One fitting on each arm of a spraying drone joins three things: the arm tube, a landing leg and a rod that the tank hangs on. 1,200 a year.

Datum: the arm tube's axis at the leg's centreline; "inward" is toward the craft's middle.
- Arm tube: 30 mm, level, passing through. A 3.1 mm hole in its crown at the datum fixes position and roll.
- Leg: 15.875 mm tube, upright, its top 33 mm below the axis. It is straight down to 72 mm below.
- Tank rod: 7.94 mm, upright, 21 mm inward. Its coned head reaches 38 mm below the axis. A groove 4.6 mm across and 6 mm wide is centred 45.3 mm below.
- Free length on the arm tube: 33 mm inward, 36 mm outward.
- In a 3 g landing: 199 N up the leg with up to 18 N m from its splay, 122 N down the rod.
- The rod must not drop out if a clamp loosens.
- Adjustable before tightening; hand tools only.

All three members can be pinched by one slit block. Its section across the arm is constant, so it is an own extrusion in 6061-T6: 1,200 pieces of 53 mm make 64 m a year. Sawn lengths are then milled back on the stem's outer side, drilled, bored, slit and anodised.

The section is a 36 mm ring with a 22 mm wide stem down to 65 mm. The ring leaves 3 mm round the 30.05 mm tube bore, and the stem 3 mm beside the 16 mm leg bore. The rod enters 27 mm and the leg 32 mm, where 18 N m press its bore with 6 × 18,000 / (16 × 32²) = 6.6 MPa.

A 1.5 mm slit runs from the tube down through both bores, and four M4 screws close it. One crosses 4.4 mm from the rod's axis. Its flank is 2.4 mm away, just outside the groove's 2.3 mm radius, so the full rod can't slip past it even when loose.

An M3 thread in the crown takes the locating screw.

The model, in FreeCAD:

```python
"""Leg socket. One slit and four screws pinch the arm stub, the leg and the tank hanger."""

import math

import FreeCAD as App
import Part
from FreeCAD import Vector

UP, DOWN = Vector(0, 0, 1), Vector(0, 0, -1)
CLEAR = {3: 3.4, 4: 4.5, 5: 5.5}


def bore(at, along, d, depth, blind=False, lead=0):
    """A hole that enters at `at` and runs along `along`. A blind one ends in the drill's point; `lead` is a chamfer at its mouth."""
    hole = Part.makeCylinder(d / 2, depth, at, along)
    if lead:
        hole = hole.fuse(Part.makeCone(d / 2 + lead, d / 2, lead, at, along))
    if blind:
        hole = hole.fuse(Part.makeCone(d / 2, 0, 0.3 * d, at + along * depth, along))
    return hole


SEAT_D = 30.05  # what slides onto an arm tube
SLIT_W = 1.5
SOCKET_OD = 36
SOCKET_W = 22
SOCKET_IN, SOCKET_OUT, SOCKET_DROP = -27, 26, 65
SOCKET_BLOCK, SOCKET_WAIST, SOCKET_EAR_X, SOCKET_EAR_Z = 33, 11, 17, -51
SOCKET_PINCH = ((-17, -25), (17, -25), (-16.6, -46), (12.5, -58))
LEG_DEPTH, LEG_BORE, SOCKET_LEAD = 32, 16, 0.5
HANGER_X = -21
HANGER_DEPTH = 26
SOCKET_BORES = [
    bore(Vector(0, 0, -SOCKET_DROP), UP, LEG_BORE, LEG_DEPTH, blind=True, lead=SOCKET_LEAD),
    bore(Vector(HANGER_X, 0, -SOCKET_DROP), UP, 8, HANGER_DEPTH, blind=True, lead=SOCKET_LEAD),
    bore(Vector(0, 0, SOCKET_OD / 2), DOWN, 3, 4),
    *(bore(Vector(x, SOCKET_W / 2, z), Vector(0, -1, 0), *hole) for hole in ((4, SOCKET_W), (CLEAR[4], SOCKET_W / 2 - 0.5)) for x, z in SOCKET_PINCH),
]


def socket_body():
    r, y = SOCKET_OD / 2, SOCKET_W / 2
    z = -math.sqrt(r**2 - y**2)
    left, right = Vector(SOCKET_IN, -y, z), Vector(SOCKET_IN, y, z)
    arc = Part.Arc(right, Vector(SOCKET_IN, 0, r), left).toShape()
    block = Part.makePolygon([left, Vector(SOCKET_IN, -y, -SOCKET_DROP), Vector(SOCKET_IN, y, -SOCKET_DROP), right])
    section = Part.Face(Part.Wire([arc] + block.Edges))
    body = section.extrude(Vector(SOCKET_OUT - SOCKET_IN, 0, 0))
    return body.makeFillet(3, [e for e in body.Edges if -SOCKET_OD / 2 < e.CenterOfMass.z < -1])


def socket_relief():
    """What is milled off the extrusion's outer side, seen across the arm."""
    points = [
        (SOCKET_OUT + 9, -SOCKET_BLOCK),
        (SOCKET_WAIST, -SOCKET_BLOCK),
        (SOCKET_WAIST, SOCKET_EAR_Z),
        (SOCKET_EAR_X, SOCKET_EAR_Z),
        (SOCKET_EAR_X, -SOCKET_DROP - 9),
        (SOCKET_OUT + 9, -SOCKET_DROP - 9),
    ]
    outline = Part.makePolygon([Vector(x, -SOCKET_W, z) for x, z in points + points[:1]])
    relief = Part.Face(outline).extrude(Vector(0, 2 * SOCKET_W, 0))
    corners = [e for e in relief.Edges if abs(e.CenterOfMass.x - SOCKET_WAIST) < 0.01 and abs(e.CenterOfMass.y) < 0.01]
    return relief.makeFillet(5, corners)


socket = socket_body().cut(socket_relief())
seat = bore(Vector(SOCKET_IN, 0, 0), Vector(1, 0, 0), SEAT_D, SOCKET_OUT - SOCKET_IN)
for hole in [seat] + SOCKET_BORES:
    socket = socket.cut(hole)
slit = Part.makeBox(2 * SOCKET_DROP, SLIT_W, SOCKET_DROP, Vector(-SOCKET_DROP, -SLIT_W / 2, -SOCKET_DROP))
socket = socket.cut(slit)

result = socket.removeSplitter()
Part.show(result)
```
